The fixed centre of an outrunner motor for a drone: it carries the windings outside and the rotor's bearings inside. Datum: mounting face at z = 0, rotor axis z.
- Seat below: four M4 screws come up from the housing on a 40 circle, with at most 4 mm of reach.
- Stator: 24 mm bore, iron from z = 7 to 19, bonded on. Its windings start at z = 5, between radius 19 and 29.
- Two ball bearings, 8 x 19 x 6, at z = 0 to 6 and 13 to 19, with a loose spacer between their outer rings.
- The rotor's rim, 64.4 inside, turns down to z = 4.5; its web is at z = 22.
- Leads leave downward at radius 23, and cooling air needs a way through.
- Load: 82 N, pulling the shaft up through the lower bearing; 2.2 N m on the stator; 6,300 rpm.
- Wet air. We need 320 a year.

The air gap depends on the bearings being true to the stator. I turn the base from 6061 and then, with the stator's seat held in a collet, cut a single straight 19.03 mm bore for both bearings, which are set in retaining compound.

At the top the bore narrows to 16.5 mm. This 1.2 mm lip takes the pull, which reaches it through lower bearing, spacer and upper bearing. The shear is 82 / (π x 19 x 1.2), about 1 MPa.

Outside, the tube is 23.94 mm for the bonded stator, which rests on a shoulder at z = 7. The flange is 60 mm across and 4 mm thick, which stays 1 mm below the windings and gives the M4 screws their thread.

Four windows between radius 15 and 28 pass leads and air. The 12 mm spokes between them carry the screws.

The part in FreeCAD (millimetres):

```python
"""Motor base."""

import math
import FreeCAD as App
import Part
from FreeCAD import Vector


def polar(r, degrees):
    return r * math.cos(math.radians(degrees)), r * math.sin(math.radians(degrees))


MOTOR_SCREWS = [polar(20, 45 + 90 * k) for k in range(4)]
AIR_WAY_R = (15, 28)
SCREW_SPOKE = 12
BASE_D, BASE_H, LIP_D = 60, 4, 16.5
BEARING_SEAT = 19.03
BEARING_W = 6
UPPER_BEARING = 13
STATOR_BORE = 24
STACK = (7, 19)


def holes(d, points, z0, z1):
    return [Part.makeCylinder(d / 2, z1 - z0, Vector(x, y, z0)) for x, y in points]


def spun(profile):
    """A half section (radius, z), revolved about z."""
    points = [Vector(r, 0, z) for r, z in profile]
    face = Part.Face(Part.makePolygon(points + points[:1]))
    return face.revolve(Vector(0, 0, 0), Vector(0, 0, 1), 360)


def spoked(radii, count, spoke, height, start=0):
    """The windows between a wheel's spokes."""
    middle = start + 180 / count

    def rim(r):
        half = 180 / count - math.degrees(math.asin(spoke / 2 / r))
        return [Vector(*polar(r, middle + a), 0) for a in (-half, 0, half)]

    inner, outer = rim(radii[0]), rim(radii[1])
    wire = Part.Wire([
        Part.Arc(*inner).toShape(),
        Part.LineSegment(inner[2], outer[2]).toShape(),
        Part.Arc(*outer[::-1]).toShape(),
        Part.LineSegment(outer[0], inner[0]).toShape(),
    ])
    window = Part.Face(wire).extrude(Vector(0, 0, height))
    corners = [e for e in window.Edges if e.BoundBox.ZLength > height / 2]
    window = window.makeFillet(3.2, corners)
    return [window.rotated(Vector(0, 0, 0), Vector(0, 0, 1), k * 360 / count) for k in range(count)]


def air_ways():  # between the motor's screws, for its leads and cooling air
    return spoked(AIR_WAY_R, len(MOTOR_SCREWS), SCREW_SPOKE, BASE_H, 45)


BEARING_TOP = UPPER_BEARING + BEARING_W
BASE_OUTSIDE = [(BASE_D / 2, 0), (BASE_D / 2, BASE_H), (14, BASE_H), (14, STACK[0]), (STATOR_BORE / 2 - 0.03, STACK[0]), (STATOR_BORE / 2 - 0.03, BEARING_TOP + 0.7), (STATOR_BORE / 2 - 0.5, BEARING_TOP + 1.2)]
BASE_INSIDE = [(BEARING_SEAT / 2 + 0.4, 0), (BEARING_SEAT / 2, 0.4), (BEARING_SEAT / 2, BEARING_TOP), (LIP_D / 2, BEARING_TOP), (LIP_D / 2, BEARING_TOP + 1.2)]

base = spun(BASE_OUTSIDE + BASE_INSIDE[::-1])
base = base.cut(holes(4, MOTOR_SCREWS, 0, BASE_H))
base = base.cut(air_ways())

result = base
Part.show(result)
```
